Pump casing for a pool vacuum, 50,000 a year; the canister also locks onto it. It takes 50 N and 2.7 N·m from the pole, in sun and chlorine.

Datum: shaft axis and canister rim; x forward, angles from the top, clockwise seen from behind, mm.

- Inner cover behind: 130 across, face x 2.5; keyways 2.4 wide at 105 and 255; posts for 2.9 mm screws at radius 60, every 60 degrees, tops x 30.5. The water leaves through two bays in its rim, from radius 57.2 outward, 4.5 to 33.5 degrees either side of 180.
- Impeller: 34 across, vanes end x 14. It draws 50 L/min in along the axis and throws it outward.
- Canister lugs: inner radius 68.1, in a bore of radius 69.9, slotted from x 13.7 to 17.3. Locked, they span 32 to 54 and 212 to 225. They come off by turning 70 degrees toward larger angles, and must go on one way only.
- Canister seal: bore 130.8, x 28.7 to 33.
- Inlet guard: flat face at x 33, same screws.

Casing and lock share one ASA moulding, since both must be centred on the shaft and stand sun.

The shroud's face is at x 15, 1 mm before the vanes, with a 26 mm eye; at 50 L/min the water passes it at under 2 m/s. Seven guide vanes stand round the impeller, starting about 22 mm from the axis. They end 0.3 mm short of the cover, so the screws clamp on the posts and not on the vanes.

Outside, two ribs, 2.6 mm wide at the foot and 1.8 mm at the tip, run in the lugs' slots and overlap them by 1.5 mm. They end at 98 and 278 degrees, just before the lugs' free positions. The gap beyond 278 is 19 degrees wide. It passes the 13 degree lug but not the 22 degree one, so the canister goes on one way only. Ramps at the ribs' open ends draw it home by 1.1 mm, and small stops end the turn. The stop on the way out holds the small lug's edge at 296 degrees, 1 degree short of the rib that starts at 297. With that stop 2.3 degrees further round, a canister turned hard against it would have its small lug up to 1.5 mm behind the rib, and would catch when pulled.

A step at the front seats the seal, and two keys fit the cover's keyways.

CAD program (CadQuery, mm):

```python
"""Collar. The pump's casing, with the bayonet's ribs outside."""

import math
import cadquery as cq

WALL = 2.5
CORNER_R = WALL / 2
CLEAR_D = 3.2
RIM_R = 72.5
CLOCK_R = 62
CLOCK_W = 2
COLLAR_KEYS = (105, 255)
IMPELLER_X = 4
DISC_T = 2
VANE_H = 8
VANE_GAP = 1
SHROUD_X, EYE_R, GUIDE_R, GUIDE_ANGLE, GUIDES = IMPELLER_X + DISC_T + VANE_H + VANE_GAP, 13, 25, 60, 7
COLLAR_L = 33
COLLAR_R = 67.7
COLLAR_BORE_R = 65.3
PUMP_SCREW_R = 60
PUMP_SCREWS = range(0, 360, 60)
RING_X = 28.5
RING_R = 65.5
BAYONET_X, BAYONET_RIB_R, BAYONET_RIB_L, BAYONET_END = 14, 69.6, 3, 98
BAYONET_START = -63
RAMP_L = 22
RAMP_H = 1.2
LUG_Y = 36


def around(x, radius, angle):
    """The point at a radius from the body's axis, an angle round from the top."""
    return cq.Vector(x, -radius * math.sin(math.radians(angle)), radius * math.cos(math.radians(angle)))


def spoke(x, angle):
    """The plane square to the body's axis at x, with its own x pointing outward at that angle."""
    return cq.Plane(origin=(x, 0, 0), xDir=around(0, 1, angle), normal=(1, 0, 0))


def outline(points):
    """A closed sketch; a point given as (x, y, radius) is a rounded corner."""
    corners = [point[:2] for point in points]
    sketch = cq.Sketch().polygon(corners + corners[:1])
    for x, y, radius in (point for point in points if len(point) == 3):
        sketch = sketch.vertices(cq.selectors.NearestToPointSelector((x, y, 0))).fillet(radius).reset()
    return sketch


def turn(points):
    """Revolves (along, radius) points about the body's axis."""
    return cq.Workplane("XY").placeSketch(outline(points)).revolve(360, (0, 0, 0), (1, 0, 0))


def about_axis(body, angle):
    """The body, turned about the X axis."""
    return body.rotate((0, 0, 0), (1, 0, 0), angle)


def pad(plane, us, vs, height, draft):
    """A drafted block that stands on a plane and narrows as it rises."""
    lean = abs(height) * math.tan(math.radians(draft))
    (u0, u1), (v0, v1) = us, vs
    return (
        cq.Workplane(plane)
        .center((u0 + u1) / 2, (v0 + v1) / 2)
        .rect(u1 - u0, v1 - v0)
        .workplane(offset=height)
        .rect(u1 - u0 - 2 * lean, v1 - v0 - 2 * lean)
        .loft(ruled=True)
    )


def rib(start, end):
    """A bayonet rib from one angle to another."""
    profile = [(BAYONET_X, COLLAR_R - 1), (BAYONET_X, BAYONET_RIB_R), (BAYONET_X + 1.8, BAYONET_RIB_R - 0.1), (BAYONET_X + BAYONET_RIB_L, COLLAR_R - 1)]
    return about_axis(cq.Workplane("XZ").polyline(profile).close().revolve(end - start, (0, 0, 0), (1, 0, 0)), start)


def rib_ramp():
    """What the open end of a bayonet rib loses to its ramp, which draws the canister home."""
    return (
        cq.Workplane("XZ")
        .polyline([(BAYONET_X, RAMP_L / 2), (BAYONET_X, -RAMP_L / 2), (BAYONET_X + RAMP_H, -RAMP_L / 2)])
        .close()
        .extrude(RIM_R)
        .intersect(turn([(0, COLLAR_R - 1.1), (0, BAYONET_RIB_R), (COLLAR_L, BAYONET_RIB_R), (COLLAR_L, COLLAR_R - 1.1)]))
    )


face, stop_angle = COLLAR_L - WALL, math.degrees(math.asin((LUG_Y - 2.4) / COLLAR_R))
stop = (
    cq.Workplane("XY")
    .polyline([(3, 0.3 - LUG_Y), (BAYONET_X, 0.1 - LUG_Y), (BAYONET_X, 2.4 - LUG_Y), (3, 2.2 - LUG_Y)])
    .close()
    .extrude(RIM_R)
    .intersect(turn([(3, COLLAR_R - 1), (3, BAYONET_RIB_R - 0.2), (BAYONET_X, BAYONET_RIB_R), (BAYONET_X, COLLAR_R - 1)]))
)

# The upper rib runs on over the top, and leaves a gap that only the narrow lug passes; a third stop ends the way out, just before that rib's start
ribs = rib(BAYONET_START, BAYONET_END).union(rib(178 + stop_angle, 180 + BAYONET_END))
for angle in (0, 180):
    ribs = ribs.cut(about_axis(rib_ramp(), angle))
for angle in (0, 180, BAYONET_START - 0.8 - stop_angle):
    ribs = ribs.union(about_axis(stop, angle))

collar = turn([
    (0, COLLAR_BORE_R), (0, COLLAR_R - 0.2), (BAYONET_X, COLLAR_R), (RING_X, COLLAR_R - 0.6), (RING_X, RING_R + 0.04, 0.4), (COLLAR_L, RING_R - 0.04),
    (COLLAR_L, 54, 2 * WALL), (SHROUD_X + WALL, 38, WALL), (SHROUD_X + WALL, EYE_R + 1.5), (SHROUD_X + 1, EYE_R), (SHROUD_X, EYE_R), (SHROUD_X, 39, 2 * WALL),
    (face, 55, WALL), (face, 63.6, CORNER_R), (RING_X - 2.2, 63.7, CORNER_R), (RING_X - 3.5, COLLAR_BORE_R - 0.5, CORNER_R),
]).union(ribs)

# Guide vanes round the impeller, and two keys that clock the collar on the inner cover
for k in range(GUIDES):
    angle = 360 / GUIDES * k
    plane = cq.Plane(origin=around(SHROUD_X, GUIDE_R, angle), xDir=around(0, 1, angle + GUIDE_ANGLE), normal=(1, 0, 0))
    collar = collar.union(pad(plane, (-7, 7), (-0.95, 0.95), WALL + 0.3 - SHROUD_X, draft=1))
for angle in COLLAR_KEYS:
    collar = collar.union(
        pad(spoke(face, angle), (CLOCK_R, COLLAR_BORE_R + 0.1), (-CLOCK_W / 2 - 0.3, CLOCK_W / 2 + 0.3), 0.3 - face, draft=0.6)
    ).union(
        pad(spoke(RING_X - 1, angle), (COLLAR_BORE_R - 1, COLLAR_BORE_R + 1), (-CLOCK_W / 2 - 0.2, CLOCK_W / 2 + 0.2), 1.3 - RING_X, draft=0.6)
    )

screw_holes = (
    cq.Workplane(spoke(face, 0))
    .polarArray(PUMP_SCREW_R, 0, 360, len(PUMP_SCREWS))
    .circle(CLEAR_D / 2)
    .extrude(WALL)
)
result = collar.cut(screw_holes)
```
